A library ladder hooks over a round wooden bar across the front of a bookcase. This part holds the bar's right end.

- The bar is 35 mm across. Its axis lies 50 mm in front of an upright, 1977 above the floor.
- The upright is 51 wide and 18 thick. Its rear is reachable before assembly, except for the outer 18 mm.
- The clear bar length between the two end supports must be at least 830; the uprights' inner edges are 812 apart.
- If the ladder's feet slip, this end takes 850 N downward.
- The bar must neither turn nor come out, and must go in without glue.
- The ladder's hook stops against this part's inner side.
- It is seen at eye level and should suit traditional joinery. Quantity: 120 a year.

850 N at 50 mm makes 42 Nm at the upright, so the foot should be tall. I use cherry, 24 thick, with the grain running out from the upright. A round nose of 27 mm radius surrounds the bar, and an ogee under it widens to a foot 79 high. Bending there is under 2 MPa.

The whole foot is let 6 mm into the upright and glued, so shoulders take the downward load. Two 5 x 50 screws from behind hold it against tipping. They stand 15 above and 25 below the bar's axis, clear of the socket.

The blind socket is 35.5 across and 16 deep, which leaves 8 mm behind the bar and at least 9 round it. A 3 mm screw from the top enters the bar and stops it turning. Centred on the upright, two such brackets leave 839 clear. Exposed edges are rounded to 3 mm.

CAD program (OpenSCAD, mm):

```openscad
// Bracket right.

$fn = 96;

T = 18;  // boards and plywood
DADO = 6;  // depth of dados and rebates
BAR_OUT = 50;
SOCKET_D = 35.5;  // the bar lies dry in them, and one screw keeps it from turning
SOCKET_DEPTH = 16;
BRACKET_T = 24;
BRACKET_EDGE = 3;
NOSE_R = 27;
OGEE_R = 28;
BRACKET_ARCS = [[NOSE_R, -160], [OGEE_R, 40], [OGEE_R, -60]];  // radius and turn
BRACKET_SCREW_Z = [-25, 15];  // from the bar's centre
BAR_SCREW_AT = [BAR_OUT, NOSE_R, BRACKET_T - SOCKET_DEPTH / 2];  // on top of the right bracket
BRACKET_SCREW = [5, 50];  // diameter, length
BAR_SCREW_D = 3;
BRACKET_PILOT = [0.7 * BRACKET_SCREW[0], BRACKET_SCREW[1] - (T - DADO) + 2];  // diameter, depth
BAR_PILOT_D = 0.7 * BAR_SCREW_D;

EDGE_STEP = 7.5;  // degrees between the rings of a rounded edge
eps = 0.01;

// Points of the tangent arcs from BRACKET_ARCS[i] on, moved into the bracket by inset.
function arc_points(inset, start, heading = 0, i = 0) =
    i == len(BRACKET_ARCS) ? [] :
    let (
        radius = BRACKET_ARCS[i][0],
        angle = BRACKET_ARCS[i][1],
        side = sign(angle),
        centre = start + side * radius * [-sin(heading), cos(heading)],
        end = heading + angle,
        steps = ceil(abs(angle) * $fn / 360)
    )
    concat(
        [for (k = [1:steps])
            let (a = heading + angle * k / steps)
            centre + side * (radius + side * inset) * [sin(a), -cos(a)]],
        arc_points(inset, centre + side * radius * [sin(end), -cos(end)], end, i + 1)
    );

// A round nose about the bar, and an ogee under it; x runs out from the upright's front, y up from the bar's axis.
function bracket_outline(inset = 0) =
    let (arcs = arc_points(inset, [BAR_OUT, NOSE_R]))
    concat(
        [[-DADO, NOSE_R - inset], [BAR_OUT, NOSE_R - inset]],
        arcs,
        [[-DADO, arcs[len(arcs) - 1][1]]]
    );

// The outline as a board, its edges rounded on both faces except at the back.
module bracket_body() {
    // height and inset of each ring
    rings = concat(
        [for (a = [0:EDGE_STEP:90])
            [BRACKET_EDGE * (1 - cos(a)), BRACKET_EDGE * (1 - sin(a))]],
        [for (a = [90:-EDGE_STEP:0])
            [BRACKET_T - BRACKET_EDGE * (1 - cos(a)), BRACKET_EDGE * (1 - sin(a))]]
    );
    n = len(bracket_outline());
    last = len(rings) - 1;

    polyhedron(
        points = [for (ring = rings) for (p = bracket_outline(ring[1])) [p[0], p[1], ring[0]]],
        faces = concat(
            [[for (i = [n - 1:-1:0]) i]],
            [[for (i = [0:n - 1]) last * n + i]],
            [for (j = [0:last - 1]) for (i = [0:n - 1])
                [j * n + i, j * n + (i + 1) % n, (j + 1) * n + (i + 1) % n]],
            [for (j = [0:last - 1]) for (i = [0:n - 1])
                [j * n + i, (j + 1) * n + (i + 1) % n, (j + 1) * n + i]]
        ),
        convexity = 6
    );
}

module bar_bracket() {
    difference() {
        bracket_body();

        translate([BAR_OUT, 0, BRACKET_T - SOCKET_DEPTH])
            cylinder(h = SOCKET_DEPTH + eps, d = SOCKET_D);

        for (z = BRACKET_SCREW_Z)
            translate([-DADO - eps, z, BRACKET_T / 2])
                rotate([0, 90, 0])
                    cylinder(h = BRACKET_PILOT[1] + eps, d = BRACKET_PILOT[0]);
    }
}

module bracket() {
    difference() {
        bar_bracket();

        translate(BAR_SCREW_AT)
            rotate([90, 0, 0])
                translate([0, 0, -eps]) {
                    cylinder(h = NOSE_R + eps, d = BAR_PILOT_D);
                    // 90 degree countersink, twice as wide as the screw
                    cylinder(h = BAR_SCREW_D + eps, r1 = BAR_SCREW_D + eps, r2 = 0);
                }
    }
}

bracket();
```
